- Top half of the cage of a 200 mm, 233 g drone-soccer ball. It keeps walls and other balls off the propellers and lets air through.
- Datum: ball centre, z up, seam at z = 0.
- Lower half: a matching rim of 100 mm outer radius. Its threads for 1.7 mm screws lie at radius 97.6 mm, at 5.4, 25, 65 and 84.6° in each quarter. Pegs 1.6 mm thick and 1.5 mm high stand at the same radius on the diagonals.
- Frame: four arm ends on the diagonals, top face at z = 1.5 mm, each with a 2 mm screw from above at radius 91.3 mm.
- Propellers: 70 mm circles centred 56 mm out on the diagonals, z = 15 to 20.5 mm.
- A light strip inside the rim, up to z = 1.2 mm, must show through. Short keepers on the lower half stand on its inner side, at 25 and 65° in each quarter, up to z = 1.3 mm.
- Knocks of 1 J; indoor use; 5,000 a year.

The half has to be tough, open to air and let light through, so I mould it in translucent polycarbonate. The tool opens along the pole. Upright ribs get 1° of draft.

The ribs are 2.4 mm wide and 4.5 mm deep, with the depth along the radius, because knocks bend them inward. Their outer edges are rounded by 0.7 mm. The posts beside each arm stand nearly 5 mm outside the blades' circle. A square 1 J hit on one post can still use that up, and deeper ribs would take the same room.

The rim is 2.5 mm high, with 1.9 mm holes for the 1.7 mm screws and 1.8 mm sockets for the pegs. Four lugs, 2.5 mm thick, start at z = 1.5 mm and press on the arm ends. Eight small bulges inside the rim roof over the light strip. The crown is flat at 92 mm, with a sunk, spoked centre.

The model, in build123d:

```python
"""Upper cage half."""

import math
from functools import cache
from build123d import *

BALL_R, BALL_SINK = 99.8, 1.5  # over the ribs; each dome's centre lies BALL_SINK beyond the seam
POLE_Z = 92  # the flat of the crown
RIB_W, RIB_DEEP, RIB_EDGE = 2.4, 4.5, 0.7  # a fork or its post bears 50 N
INNER_R, NODE_R = BALL_R - RIB_DEEP, BALL_R - RIB_DEEP / 2
WINDOW_R, WINDOW_TIP_R, TIP_TURN = 1.8, 0.8, 110  # in the windows' corners, and in those that turn by more than TIP_TURN
DRAFT = 1
TWIN_X = 9.7  # the two parallel ribs of each quarter
CROWN_Y, UPPER_BAR_Y, LOWER_BAR_Y = 31.4, 63.3, 83.2  # their junctions, in plan
CROWN_CORNER = 21.4  # x and y of the crown ring on the diagonal
KNEE, FORK = (21.4, 85.4), (45.7, 71.7)  # in plan
FORK_FOOT = 33.6  # degrees from the quarter's middle
CROWN_T, DISH_T, DISH_DEEP, DISH_FLOOR_R, DISH_R = 2.7, 2.2, 5.2, 14.5, 28
CROWN_WINDOWS = [  # outline and corner radius: between the spokes, on the diagonal, in the X brace
    ([(11, -8.3), (20, -9), (26.4, -12.6), (29.8, -8.8), (29.8, 8.8), (26.4, 12.6), (20, 9), (11, 8.3)], 1.8),
    ([(10.8, 10.8), (19.4, 11.4), (25, 14.6), (20.4, 20.4), (14.6, 25), (11.4, 19.4)], 2.4),
    ([(8.3, -6.6), (8.3, 6.6), (2.6, 1), (2.6, -1)], 0.7),
]
CROWN_HOLES, CROWN_HOLE_D = 19, 1.2
DIMPLE_D, DIMPLE_DEEP = 4, 0.4  # in the hub of the X brace
RIM_R = 100
RIM_BORE_R = INNER_R + 0.15
RIM_EDGE = 0.5
UPPER_RIM_H = 2.5
RIB_FOOT_Z = UPPER_RIM_H - RIM_EDGE - 0.1  # the posts start inside the rim
RIM_SCREW_R, RIM_SCREW_ANGLES = 97.6, (5.4, 25, 65, 84.6)
RIM_CLEAR_D = 1.9
PEG_D, PEG_H, PEG_PLAY = 1.6, 1.5, 0.2
LUG_TIP_R, ARM_SCREW_R = 88.8, 91.3
LUG_T, LUG_ROOT_W, LUG_TIP_W = 2.5, 28, 12
ARM_CLEAR_D = 2.2
KEEPERS = [(0, 26), (25, 9), (65, 9)]  # on the lower half, behind the light strip: angle and length, in each quarter
BULGE_L, BULGE_W, BULGE_T = 18, 2.6, 1.4  # the upper half's roofs over the short keepers
PLATE_T = 3
DECK_Z = PLATE_T / 2
UP = Vector(0, 0, 1)
ON_FLOOR = (Align.CENTER, Align.CENTER, Align.MIN)


def node(x, y):
    """The junction of ribs that lies over this point of the plan, from the dome's centre."""
    return Vector(x, y, math.sqrt(max(NODE_R**2 - x * x - y * y, 0)))


def window_loops():
    """The windows of one quarter, clockwise from outside: each corner with the kind of edge that follows it."""
    left, next_quarter = (lambda v: Vector(-v.X, v.Y, v.Z)), (lambda v: Vector(v.Y, v.X, v.Z))
    crown, upper, lower = (node(TWIN_X, y) for y in (CROWN_Y, UPPER_BAR_Y, LOWER_BAR_Y))
    knee, fork = node(*KNEE), node(*FORK)
    knee_foot = Vector(KNEE[0], math.sqrt(NODE_R**2 - KNEE[0] ** 2), 0)
    fork_foot = Vector(0, NODE_R, 0).rotate(Axis.Z, -FORK_FOOT)
    return [
        [(left(crown), "upright"), (left(upper), "cross"), (upper, "upright"), (crown, "upright")],
        [(left(upper), "upright"), (left(lower), "cross"), (lower, "upright"), (upper, "cross")],
        [(left(lower), "cross"), (left(knee), "upright"), (left(knee_foot), "sill"), (knee_foot, "upright"), (knee, "cross"), (lower, "cross")],
        [(upper, "upright"), (lower, "cross"), (knee, "upright"), (knee_foot, "sill"), (fork_foot, "upright"), (fork, "cross")],
        [(left(upper), "cross"), (left(fork), "upright"), (left(fork_foot), "sill"), (left(knee_foot), "upright"), (left(knee), "cross"), (left(lower), "upright")],
        [(crown, "upright"), (upper, "cross"), (fork, "cross"), (next_quarter(fork), "cross"), (next_quarter(upper), "upright"), (next_quarter(crown), "upright"), (node(CROWN_CORNER, CROWN_CORNER), "upright")],
        [(fork, "upright"), (fork_foot, "sill"), (next_quarter(fork_foot), "upright"), (next_quarter(fork), "cross")],
    ]


def flank(a, b, kind):
    """A rib's side from a to b, as normal and distance: square to the ball on cross ribs, drafted on upright ones."""
    if kind == "sill":
        return UP, BALL_SINK + RIB_FOOT_Z - 0.2  # the windows' feet run out in the rim
    if kind == "cross":
        return b.cross(a).normalized(), RIB_W / 2
    chord = (b - a).normalized()
    side = chord.cross(UP).normalized()
    lift = side.cross(chord)
    lean = math.asin(math.sin(math.radians(DRAFT)) / lift.Z)
    normal = side * math.cos(lean) + lift * math.sin(lean)
    return normal, normal.dot((a + b).normalized() * NODE_R / 2 + (a + b) / 4) + RIB_W / 2


def meet(*planes):
    """The point that three planes share."""
    (a, u), (b, v), (c, w) = planes
    return (b.cross(c) * u + c.cross(a) * v + a.cross(b) * w) / a.dot(b.cross(c))


def corner_radius(p, q):
    """Of the round between two flanks."""
    return WINDOW_TIP_R if p[0].get_angle(q[0]) > TIP_TURN else WINDOW_R


def window(loop):
    """The room between the flanks of the ribs round one window."""
    corners = [corner for corner, _ in loop]
    flanks = [flank(a, b, kind) for (a, kind), b in zip(loop, corners[1:] + corners[:1])]
    look = sum(corners, Vector()).normalized()
    depths = (min(c.dot(look) for c in corners) - 2 * RIB_DEEP, BALL_R + 2)
    inner, outer = ([meet(p, q, (look, depth)) for p, q in zip(flanks[-1:] + flanks, flanks)] for depth in depths)
    outlines = [inner, outer, *([inner[k - 1], inner[k], outer[k], outer[k - 1]] for k in range(len(loop)))]
    with BuildPart() as room:
        add(Solid(Shell([Face(Wire.make_polygon(outline)) for outline in outlines])))
        for k, (p, q) in enumerate(zip(flanks[-1:] + flanks, flanks)):
            fillet(room.edges().sort_by_distance((inner[k] + outer[k]) / 2)[0], corner_radius(p, q))
    return room.part


def hollow_profile(grow=0.0):
    """Half section of the room inside a cage half: a dome, flat under the crown ring, with the sunk centre."""
    ceiling, floor = POLE_Z - CROWN_T + grow, POLE_Z - DISH_DEEP - DISH_T + grow
    with BuildSketch() as room:
        with Locations((0, -BALL_SINK)):
            Circle(INNER_R + grow)
        Polygon((0, -10), (RIM_R, -10), (RIM_R, ceiling), (DISH_R - 1, ceiling), (DISH_FLOOR_R + 1, floor), (0, floor), align=None, mode=Mode.INTERSECT)
    return room.sketch


@cache
def lattice():
    """Ribs and crown, the same in both halves; the pole points up."""
    windows, hollow = [window(loop) for loop in window_loops()], hollow_profile()
    with BuildPart() as dome:
        with BuildSketch(Plane.XZ):
            with Locations((0, -BALL_SINK)):
                Circle(BALL_R)
            Rectangle(RIM_R, RIM_R, align=Align.MIN, mode=Mode.INTERSECT)
            add(hollow, mode=Mode.SUBTRACT)
        revolve(axis=Axis.Z)
        with Locations((0, 0, -BALL_SINK)), PolarLocations(0, 4):
            add(windows, mode=Mode.SUBTRACT)
        skin = dome.faces().filter_by(GeomType.SPHERE).sort_by(lambda f: f.radius)[-1]
        fillet([e for e in skin.edges() if e.length > 0.01 and e.center().Z > 1 and abs(e.position_at(0.3).Y) > 0.001], RIB_EDGE)  # all but the sphere's seam
        with BuildSketch(Plane.XZ):  # the flat pole with its dish
            floor = POLE_Z - DISH_DEEP
            Polygon((0, floor - DIMPLE_DEEP), (DIMPLE_D / 2, floor), (DISH_FLOOR_R, floor), (DISH_R, POLE_Z), (RIM_R, POLE_Z), (RIM_R, RIM_R), (0, RIM_R), align=None)
            Rectangle(RIM_R, RIB_FOOT_Z, align=Align.MIN)  # the rim takes this band's place
        revolve(axis=Axis.Z, mode=Mode.SUBTRACT)
        with BuildSketch(Plane.XY.offset(POLE_Z + 0.5).reverse()):
            for outline, radius in CROWN_WINDOWS:
                with PolarLocations(0, 4):
                    add(rounded(outline, radius))
        extrude(amount=DISH_DEEP + DISH_T + 1, taper=DRAFT, mode=Mode.SUBTRACT)
        with Locations((0, 0, POLE_Z)), GridLocations(CROWN_HOLES, CROWN_HOLES, 2, 2):
            Hole(CROWN_HOLE_D / 2)
    return dome.part


def rounded(outline, radius):
    """A polygon with all its corners rounded."""
    with BuildSketch() as shape:
        Polygon(*outline, align=None)
        fillet(shape.vertices(), radius)
    return shape.sketch


def rim_profile(height):
    """Section of the ring at the seam."""
    lean = height * math.tan(math.radians(2 * DRAFT))
    with BuildSketch() as ring:
        Polygon((RIM_BORE_R, 0), (RIM_R, 0), (RIM_R - lean, height), (RIM_BORE_R - lean, height), align=None)
        chamfer(ring.vertices().group_by(Axis.Y)[-1].sort_by(Axis.X)[-1], RIM_EDGE)
    return ring.sketch


def lug_outline():
    """The lug that holds an arm's end, on +x."""
    root = on_circle(INNER_R + 0.8, LUG_ROOT_W / 2)
    with BuildSketch() as lug:
        Polygon((LUG_TIP_R, -LUG_TIP_W / 2), (root.X, -root.Y), (root.X + 1.5, -root.Y), (INNER_R + 3.2, 0), (root.X + 1.5, root.Y), root, (LUG_TIP_R, LUG_TIP_W / 2), align=None)
        fillet(lug.vertices().group_by(Axis.X)[0], 5)
    return lug.sketch


def on_circle(radius, y):
    return Vector(math.sqrt(radius**2 - y * y), y)


def rim_screw_places():
    return [Vector(RIM_SCREW_R, 0).rotate(Axis.Z, 90 * quarter + angle) for quarter in range(4) for angle in RIM_SCREW_ANGLES]


@cache
def make_upper_cage_half():
    ribs, rim, lug = lattice(), rim_profile(UPPER_RIM_H), lug_outline()
    with BuildPart() as half:
        with BuildSketch(Plane.XZ):
            add(rim)
        revolve(axis=Axis.Z)
        with BuildSketch(Plane.XY.offset(DECK_Z)), PolarLocations(0, 4, 45):
            add(lug)
        extrude(amount=LUG_T, taper=2 * DRAFT)
        with BuildSketch(Plane.XY.offset(DECK_Z)):
            for angle, _ in KEEPERS[1:]:
                with PolarLocations(INNER_R, 4, angle):
                    Ellipse(BULGE_W, BULGE_L / 2)
            Circle(RIM_BORE_R + 0.3, mode=Mode.INTERSECT)
        extrude(amount=BULGE_T)
        with Locations((0, 0, DECK_Z + LUG_T)):
            with Locations(*rim_screw_places()):
                Hole(RIM_CLEAR_D / 2)
            with PolarLocations(ARM_SCREW_R, 4, 45):
                Hole(ARM_CLEAR_D / 2)
        with PolarLocations(RIM_SCREW_R, 4, 45):  # for the pegs
            Cylinder((PEG_D + PEG_PLAY) / 2, PEG_H + PEG_PLAY, align=ON_FLOOR, mode=Mode.SUBTRACT)
        add(ribs)
    return half.part


result = make_upper_cage_half()
```
